This is the tail end of the gas-loaded cylinder that helps hold up the robot's arm. It joins the cylinder tube to a 40 mm pin on the column.

Along the pin, from the column's face: a 3 mm thrust washer, then your part, then the pin's head at 93 mm. The cylinder's axis crosses the pin at 48 mm. Two bronze bushes go in, 46 mm outside and 40 mm long each, and they want grease.

The tube is 76 mm outside. Its end face stands 60 mm from the pin's axis, with a centring spigot 56 mm across and 5 mm long, and a bevel 10 mm wide round it for a full weld. No oil reaches this end. The pull is 35 kN in hard work and 43 kN when the safety disc bursts. It swings less than 16° each way. 300 a year, dusty hall.

It gets welded to the tube, so I choose S355: flame-cut from plate, milled and bored.

The cylinder's axis and the washer fix the width. From 48 mm less the washer's 3 and 0.5 of play, half the width is 44.5 mm, so the eye is 89 mm wide and floats 0.5 mm on each side. The neck is also 89 mm across, which leaves a 6.5 mm ledge outside the tube for the weld. A recess 56 mm across and 5 mm deep centres the tube.

The round end has a radius of 52 mm over a bore of 46. Its 29 mm walls carry 43,000/(2 × 29 × 89) = 8 MPa, so strength isn't the issue; the solid ring keeps the bushes round. Welding could pull the bore out of true, and a hone would only follow it. So it's bored to 45 mm first, and after welding to the drawn 46, square to the tube.

The bushes leave 9 mm between them. A 3 mm passage from an M6 nipple thread in the flank ends there and feeds both.

CAD program (build123d, mm):

```python
"""Cylinder eye. z runs along the pin's axis, away from the column, and x toward the tube; z = 0 is the eye's side, 3.5 mm from the column's face."""

import math
from collections import namedtuple
from build123d import *

Bore = namedtuple("Bore", "plane d top floor clear lead", defaults=(0, 0))
Holes = namedtuple("Holes", "plane spots d depth kind sink pitch", defaults=("drill", None, None))
CUT = Mode.SUBTRACT
CENTRE = [(0, 0)]
PITCH = {2.5: 0.45, 3: 0.5, 4: 0.7, 5: 0.8, 6: 1, 8: 1.25, 10: 1.5, 12: 1.75, 16: 2, 24: 3}
POINT = math.tan(math.radians(20)) / 2  # a drill's point, a mm of diameter
NIPPLE_THREAD = 5.5
BALANCER_BUSH = 46
EYE_R, EYE_NECK, EYE_WIDE = 52, 60, 89
ROD_EYE_R = 46
ROD_EYE_WIDE = 38
EYE_BEARING = 68
TUBE_SPIGOT = (56, 5)


def polar(r, angle, about=(0, 0)):
    return about[0] + r * math.cos(math.radians(angle)), about[1] + r * math.sin(math.radians(angle))


def corners(long, wide, about=(0, 0)):
    return [(about[0] + i * long / 2, about[1] + j * wide / 2) for i, j in ((-1, -1), (1, -1), (1, 1), (-1, 1))]


def down(z, at=(0, 0), turn=0, on=Plane.XY):
    """The face at height z that looks against z."""
    return Plane(on.location * Pos(*at, z) * Rot(0, 0, turn) * Rot(180, 0, 0))


def revolved(profile, spots, on):
    """A profile of (radius, height), revolved about each spot."""
    solid = Solid.revolve(Face(Wire.make_polygon([(r, 0, z) for r, z in profile])), 360, Axis.Z)
    return [on.location * Pos(*spot) * solid for spot in spots]


def pitch_of(holes):
    return holes.pitch or PITCH[holes.d]


def pilot_drill(holes):
    """Diameter and full depth of the drill that goes before a tap or a reamer."""
    if holes.kind.startswith("tap"):
        return round(holes.d - pitch_of(holes), 1), holes.depth + 3 * pitch_of(holes)
    return holes.d - 0.3, holes.depth + 0.6


def machine(features):
    """Cuts bores, faces and holes."""
    cutters = []
    for f in features:
        r = f.d / 2
        if isinstance(f, Bore):
            mouth = [(r, f.top - f.lead), (r + f.lead, f.top)] if f.lead else [(r, f.top)]
            cutters += revolved([(0, f.floor), (r, f.floor), *mouth, (0, f.top)], CENTRE, f.plane)
            continue
        profile = [(0, 0), (f.sink[0] / 2, 0), (f.sink[0] / 2, -f.sink[1]), (r, -f.sink[1])] if f.sink else [(0, 0), (r, 0)]
        if f.kind == "tap":
            d, depth = pilot_drill(f)
            profile += [(r, -f.depth), (d / 2, -f.depth), (d / 2, -depth), (0, -depth - POINT * d)]
        else:
            profile += [(r, -f.depth), (0, -f.depth - POINT * f.d * (f.kind == "ream"))]
        cutters += revolved(profile, f.spots, f.plane)
    add(cutters, mode=CUT)


def grease_way(plane, through, kind="drill"):
    """A nipple's thread, and the passage behind it."""
    return [Holes(plane, CENTRE, 6, NIPPLE_THREAD + 0.5, "tap"), Holes(plane, CENTRE, 3, through, kind)]


ROD_EYE_GREASE, EYE_GREASE = (grease_way(Plane((*polar(r, angle), wide / 2), (0, 0, 1), (*polar(1, angle), 0)), r - bore / 2 + 1)
                              for r, angle, wide, bore in ((ROD_EYE_R, -60, ROD_EYE_WIDE, EYE_BEARING), (EYE_R, -90, EYE_WIDE, BALANCER_BUSH)))
HEAD_RECESS, EYE_RECESS = (Bore(face, TUBE_SPIGOT[0], 0, -TUBE_SPIGOT[1], lead=0.5) for face in (down(0), Plane((EYE_NECK, 0, EYE_WIDE / 2), (0, 1, 0), (1, 0, 0))))


def eye(r, neck, neck_half, wide, bore):
    with BuildPart() as part:
        with BuildSketch() as sketch:
            Circle(r)
            Polygon(*corners(neck, 2 * neck_half, (neck / 2, 0)), align=None)
            fillet([v for v in sketch.vertices() if 0 < v.X < neck - 1 and abs(v.Y) > 1], 20)
        extrude(amount=wide)
        machine([Bore(Plane.XY, bore, wide, 0, lead=1), Bore(down(0), bore, 0, -5, lead=1)])
    return part.part


with BuildPart() as part:
    add(eye(EYE_R, EYE_NECK, EYE_WIDE / 2, EYE_WIDE, BALANCER_BUSH))
    machine([EYE_RECESS, *EYE_GREASE])

result = part.part
```
